- Hides the cable inside the knuckle of a camera boom, at head height in an operating theatre.
- Two aluminium cheeks stand 38 mm apart on a block. The gap between their rear edges is open.
- Seen from the side, with the block's lower face as z = 0 and the swivel's axis as x = 0, those edges run from (-29, 18) up to (-29, 52), then at 45° to (6, 87).
- The cover should end flush with the edges. The cable runs near x = 0 and needs the room inside.
- No load but wiping and a stray hand.
- 120 pieces a year.

Nothing loads this piece, so it can be a thin strip that is glued between the cheeks. PA12 printed from powder takes the bend as drawn, without a tool.

It is 37.4 mm wide, 0.3 mm less than the gap on each side. Printing from powder holds about ±0.3 mm, so with only 0.1 mm on each side a strip could come out at 38.1 mm and not go in. At 37.4 mm, 0.15 to 0.45 mm is left on each side for the glue, and the joint still looks closed. The outside follows the cheeks' rear edges: 34 mm upright, then the slope at 45°. It stops 5 mm short of the slope's upper end in both directions.

The wall is about 2.4 mm throughout. That is stiff enough for a hand on a strip held along both sides, and it leaves the space round the cable free. The bend between the two flats keeps the strip from bowing.

The part in CadQuery (millimetres):

```python
"""Knuckle cover."""

import cadquery as cq

HUB_W = 58
BLOCK_W = 50
BLOCK_T = 18
CHEEK_T = 6
LIFT_PIN = (24, 68)

CHEEK_Y = BLOCK_W / 2 - CHEEK_T
KNUCKLE_BACK = [(-HUB_W / 2, BLOCK_T), (-HUB_W / 2, 52), (LIFT_PIN[0] - 18, LIFT_PIN[1] + 19)]

(x0, z0), (x1, z1), (x2, z2) = KNUCKLE_BACK
cover = (
    cq.Workplane("XZ")
    .polyline([(x0, z0), (x1, z1), (x2 - 5, z2 - 5), (x2 - 3.3, z2 - 6.8), (x1 + 2.4, z1 - 1), (x0 + 2.4, z0)])
    .close()
    .extrude(CHEEK_Y - 0.3, both=True)  # goes in even if it is printed 0.3 too wide
)

result = cover
```
